In a vacuum wafer stage baked at 80 °C, this table rides on two lengthways sliders and carries a wedge lift with a turning chuck; 20 are needed a year. From its top face and the chuck's axis, the sliders, 11 x 105 mm, lie 16.5 mm to each side with their tops 2.5 mm down, between fixed beds 59 mm wide overall, whose wings pass 10.5 mm down; on top, two 60 mm rails have their backs 52 mm out, true to 0.015 mm, two 4 mm pillars stand 34 mm out, their 8 mm bushes sink to the top face, and a cable clip passes the left edge 9 mm down. At the rear end of the 75 mm travel, two fixed cheeks, 46 mm apart and 0.5 mm below the top face, begin 25 mm behind the axis and must allow 1 mm of sideways play, then full freedom after 38 mm forward; lift and drives load it with 4 N each.

The table must be thin over the sliders and stiff beside them. I mill it from 6061-T6, 9.5 mm thick, with a tunnel 60 mm wide underneath. The tunnel clears the beds by 0.5 mm a side and leaves a 2.5 mm web on the sliders. The thick sides stay 1 mm above the wings.

Twelve low-head M3 screws hold the web, with 1.1 mm of metal under their sunk heads.

On top, shoulders 0.8 mm high locate the short rails. Shallow trays, 1 mm deep and widened round the pillars, keep the bushes off the plate at their lowest point. The pillars are pressed into the remaining 8.5 mm.

Under the short rails the plate thins to 4.5 mm outside 46 mm, which puts the left edge's underside 4.5 mm above the top of the cable clip.

The tail tapers from 46 mm wide, 23 mm behind the axis, to 6 mm at 63 mm, corner radii aside. At the cheeks' front edge it is 44 mm wide, which gives the 1 mm each way, and after 63 - 25 = 38 mm it is out.

The model, in FreeCAD:

```python
"""Upper plate."""

import math

import FreeCAD as App
import Part
from FreeCAD import Vector

PITCH = {2: 0.4, 3: 0.5, 4: 0.7, 6: 1}
CLEAR = {2: 2.4, 3: 3.4, 4: 4.5, 6: 6.6}
HEAD_BORE = {2: 4.2, 3: 6.5, 4: 7.5, 6: 11}
SHAFT_PRESS = 0.03
LOW_GRIP = 1.1
POINT = 0.3
BREAK = 0.3
RAIL_W, RAIL_H, RAIL_L, SHORT_RAIL_L, HOLE_PITCH = 5.5, 6, 105, 60, 15
GAP = 1
RAIL_HOLE = 3.5
END_THREAD = 3.6
SLIDER_W, FLOAT, TRAVEL = 11, 0.5, 75
SHOULDER_W = 1
SHOULDER_H = 0.8
GUIDE = (SLIDER_W + GAP) / 2
CHANNEL_W = 2 * GUIDE + GAP
TROUGH_W = CHANNEL_W + 2 * RAIL_W
BED_W = TROUGH_W + 2 * SHOULDER_W
STOP_PIN, STOP_SLOT = 3, 4
UNIT_H = 4.5
TIP = 0.5
LANE = 2
STRIP_L, STRIP_W, STRIP_T, GLUE = TRAVEL + 5, 3.5, 1, 0.1  # the elastic adhesive takes up the plates' growth in the bake
DRIVE_H, TIP_Z = FLOAT + RAIL_H, UNIT_H + TIP
RECESS_W, TRACK_DEEP = 4, SHOULDER_H + TIP_Z + STRIP_T + GLUE - DRIVE_H  # each strip lies in a recess, against its outer wall
TRACK_L, TRACK_OFF = STRIP_L + RECESS_W, LANE + (STRIP_W - RECESS_W) / 2
WIRE_WAY = 2.5
STACK_Y = -93
GATE_X = 23
TAIL_X = 3
TAIL_Y = 63
TRANSIT, TRANSIT_DEEP = (33.5, -8), 4.5  # for carrying, an M3 x 45 goes up through the base and pins both tables
Y_SLIDE = 16.5
Y_BED = -11
Y_MOTOR, Y_ENCODER, Y_STOPS = -13.5, 8.5, [(-40, 1), (40, 1)]
BED_X = Y_SLIDE + BED_W / 2
AXIS_Y = -33
Y_SHIFT = STACK_Y + TRAVEL / 2 - AXIS_Y  # the stage stands at the rear end of its Y travel
Y_SLIDER = Y_BED + Y_SHIFT
UPPER_W, UPPER_T, UPPER_R, UPPER_BACK, WEB_T = 100, 9.5, 18, 23, 2.5
UPPER_FRONT, TUNNEL_X, LIP_W, LIP_L, LIP_H = Y_SLIDER - RAIL_L / 2, BED_X + FLOAT, 8, 3, 6
UPPER_SCREWS = [(x, Y_SLIDER + k * HOLE_PITCH) for x in (-Y_SLIDE, Y_SLIDE) for k in (-3, -2, -1, 1, 2, 3)]
LEDGE_T, LIFT_GUIDE, LIFT_RAIL_Y = 4.5, 46, -7
UNDERCUT_X = 46  # the plate is thin from here out, where the cable clip passes the left edge
LEDGE_X, LEDGE_Y = LIFT_GUIDE + GAP / 2 + RAIL_W + SHOULDER_W, LIFT_RAIL_Y - SHORT_RAIL_L / 2
UPPER_OUTLINE = [(UPPER_W / 2, UPPER_FRONT, UPPER_R), (UPPER_W / 2, LEDGE_Y, 2.25), (LEDGE_X, LEDGE_Y, 0), (LEDGE_X, UPPER_BACK, 0),
                 (GATE_X, UPPER_BACK, 2.5), (TAIL_X, TAIL_Y, 2)]
TRAY_X, TRAY_Y, TRAY_DEEP, TRAY_R = 31, -58, 1, 3  # the wedges run in two shallow trays, beside the ledges of their rails
TRAY_OUTLINE = [(TRAY_X, TRAY_Y, TRAY_R), (LEDGE_X + 8, TRAY_Y, 0), (LEDGE_X + 8, LEDGE_Y, 0), (LIFT_GUIDE + GAP / 2, LEDGE_Y, 0),
                (LIFT_GUIDE + GAP / 2, UPPER_BACK + 8, 0), (TRAY_X, UPPER_BACK + 8, 0)]
UNDERCUT_OUTLINE = [(UNDERCUT_X, LEDGE_Y - TRAY_R, TRAY_R), (LEDGE_X + 8, LEDGE_Y - TRAY_R, 0), (LEDGE_X + 8, UPPER_BACK + 8, 0), (UNDERCUT_X, UPPER_BACK + 8, 0)]
Y_STOP_SLOTS, Y_STOP_DEEP = [(x, y + Y_SHIFT) for x, y in Y_STOPS], 3
LIFT_WIRES, WEB_WAY, TRAY_WAY = [(-19, -29), (-33, -1), (-46, 25)], 1.2, 3
GUARD_SCREWS = (-3, -12)
GUARD_HOLES = [(-LEDGE_X, UPPER_BACK + y, -LEDGE_T / 2) for y in GUARD_SCREWS]
POST_X = 40
POST_Y = -67.5
WEDGE_TRAVEL = 10
WEDGE_STOP = (34, -39.5)
WEDGE_STOP_DEEP = 4
WEDGE_STOP_SLOT = (WEDGE_STOP[0], WEDGE_STOP[1] + WEDGE_TRAVEL / 2)
LIFT_MOTOR_Y = -39
LIFT_MOTOR_SCREW = 8.5
PILLARS = [(-34, 12), (34, 12)]
PILLAR_D = 4
LIFT_BUSH_D = 8
BUSH_ROOM = LIFT_BUSH_D + 1  # the trays widen round the pillars, for the bushes at the foot of the lift
DOWN = Vector(0, 0, -1)


def row(length):
    """Places of the holes along a rail."""
    return [HOLE_PITCH * (k + 0.5) - length / 2 for k in range(length // HOLE_PITCH)]


def both_halves(right):
    return right + [(-x, y, r) for x, y, r in reversed(right)]


LIFT_RAIL_HOLES = [(s * (LIFT_GUIDE + RAIL_HOLE), LIFT_RAIL_Y + y) for s in (-1, 1) for y in row(SHORT_RAIL_L)]
LIFT_UNIT_HOLES = [(s * LIFT_MOTOR_SCREW, LIFT_MOTOR_Y) for s in (-1, 1)]
Y_TRACKS = [(-TRACK_OFF, Y_MOTOR + Y_SHIFT), (TRACK_OFF, Y_ENCODER + Y_SHIFT)]
UPPER_TRANSIT = (TRANSIT[0], TRANSIT[1] + STACK_Y - AXIS_Y)
POSTS = [(-POST_X, POST_Y), (POST_X, POST_Y)]


def rounded(corners, z, height):
    """A prism that stands at z, on a polygon from corners (x, y, radius)."""
    points = [Vector(x, y, z) for x, y, r in corners]
    bends = []
    for i, p in enumerate(points):
        r = corners[i][2]
        back = (points[i - 1] - p).normalize()
        ahead = (points[(i + 1) % len(points)] - p).normalize()
        half = back.getAngle(ahead) / 2
        reach = r / math.tan(half)
        middle = p + (back + ahead).normalize() * (r / math.sin(half) - r)
        bends.append((p + back * reach, middle, p + ahead * reach))
    edges = []
    for i, (start, middle, end) in enumerate(bends):
        edges.append(Part.LineSegment(bends[i - 1][2], start).toShape())
        if corners[i][2]:
            edges.append(Part.Arc(start, middle, end).toShape())
    return Part.Face(Part.Wire(edges)).extrude(Vector(0, 0, height))


def both_sides(shape):
    return [shape, shape.mirror(Vector(0, 0, 0), Vector(1, 0, 0))]


def bore(d, depth, at, way=DOWN):
    return Part.makeCylinder(d / 2, depth, at, way)


def tapped(m, depth, at, way=DOWN):
    """A blind thread, drilled three pitches deeper."""
    return [bore(m, depth, at, way), bore(m - PITCH[m], depth + 3 * PITCH[m], at, way)]


def pin_hole(d, depth, at, way=DOWN):
    """A blind reamed hole that ends in the drill's point."""
    return [bore(d, depth, at, way), Part.makeCone(d / 2, 0, POINT * d, at + way * depth, way)]


def counterbored(m, head, depth, at):
    return [bore(HEAD_BORE[m], head, at), bore(CLEAR[m], depth, at)]


def low_counterbored(depth, at):
    return counterbored(3, depth - LOW_GRIP, depth, at)


def slot(a, b, width, z, height):
    """A slot that stands at z, with its ends centred on a and b."""
    a, b = Vector(*a, z), Vector(*b, z)
    along = (b - a).normalize() * (width / 2)
    side = Vector(-along.y, along.x, 0)
    edges = [Part.Arc(b - side, b + along, b + side).toShape(),
             Part.LineSegment(b + side, a + side).toShape(),
             Part.Arc(a + side, a - along, a - side).toShape(),
             Part.LineSegment(a - side, b - side).toShape()]
    return Part.Face(Part.Wire(edges)).extrude(Vector(0, 0, height))


def long_holes(z, height, centres, length, width):
    """Slots along y that stand at z."""
    run = (length - width) / 2
    return [slot((x, y - run), (x, y + run), width, z, height) for x, y in centres]


def wire_way(z, points, width=WIRE_WAY):
    """A groove with its floor at z."""
    return [slot(a, b, width, z, UPPER_T) for a, b in zip(points, points[1:])]


plate = rounded(both_halves(UPPER_OUTLINE), -UPPER_T, UPPER_T)

# tunnel over the Y slides, with a lip between them
plate = plate.cut(Part.makeBox(2 * TUNNEL_X, 2 * RAIL_L, UPPER_T, Vector(-TUNNEL_X, Y_SLIDER - RAIL_L, -WEB_T - UPPER_T)))
plate = plate.fuse(Part.makeBox(LIP_W, LIP_L, LIP_H, Vector(-LIP_W / 2, UPPER_FRONT, -LIP_H))).removeSplitter()

plate = plate.cut(both_sides(rounded(UNDERCUT_OUTLINE, -LEDGE_T - UPPER_T, UPPER_T)))

trays = both_sides(rounded(TRAY_OUTLINE, -TRAY_DEEP, TRAY_DEEP))
trays += [bore(BUSH_ROOM, TRAY_DEEP, Vector(x, y, 0)) for x, y in PILLARS]
plate = plate.cut(trays).removeSplitter()

# shoulders of the short rails
shoulder = Part.makeBox(SHOULDER_W, SHORT_RAIL_L, SHOULDER_H, Vector(LEDGE_X - SHOULDER_W, LEDGE_Y, 0))
plate = plate.fuse(both_sides(shoulder)).removeSplitter()

slots = long_holes(-UPPER_T, Y_STOP_DEEP, Y_STOP_SLOTS, TRAVEL + STOP_PIN, STOP_SLOT)
slots += long_holes(-WEB_T, TRACK_DEEP, Y_TRACKS, TRACK_L, RECESS_W)
slots += long_holes(-WEDGE_STOP_DEEP, WEDGE_STOP_DEEP, [WEDGE_STOP_SLOT], WEDGE_TRAVEL + STOP_PIN, STOP_SLOT)
plate = plate.cut(slots)
plate = plate.cut(wire_way(-WEB_WAY, LIFT_WIRES[:2]))
plate = plate.cut(wire_way(-TRAY_WAY, LIFT_WIRES[1:]))

holes = []
for x, y in UPPER_SCREWS:
    holes += low_counterbored(WEB_T, Vector(x, y, 0))
for x, y in LIFT_RAIL_HOLES + LIFT_UNIT_HOLES:
    holes.append(bore(2, UPPER_T, Vector(x, y, 0)))
for x, y in POSTS:
    holes.append(bore(3, UPPER_T, Vector(x, y, 0)))
for x, y in PILLARS:
    holes.append(bore(PILLAR_D - SHAFT_PRESS, UPPER_T, Vector(x, y, 0)))
holes += pin_hole(CLEAR[3], TRANSIT_DEEP, Vector(*UPPER_TRANSIT, -UPPER_T), Vector(0, 0, 1))
for p in GUARD_HOLES:
    holes += tapped(2, END_THREAD, Vector(*p), Vector(1, 0, 0))
plate = plate.cut(holes).removeSplitter()

ledge_edge = Vector(-LEDGE_X, LIFT_RAIL_Y, -LEDGE_T)
plate = plate.makeChamfer(BREAK, [e for e in plate.Edges if e.CenterOfMass.isEqual(ledge_edge, 0.01)])  # clears the bend of the sheet-metal cable guard that is screwed to the left edge and hooks under it

result = plate
Part.show(result)
```
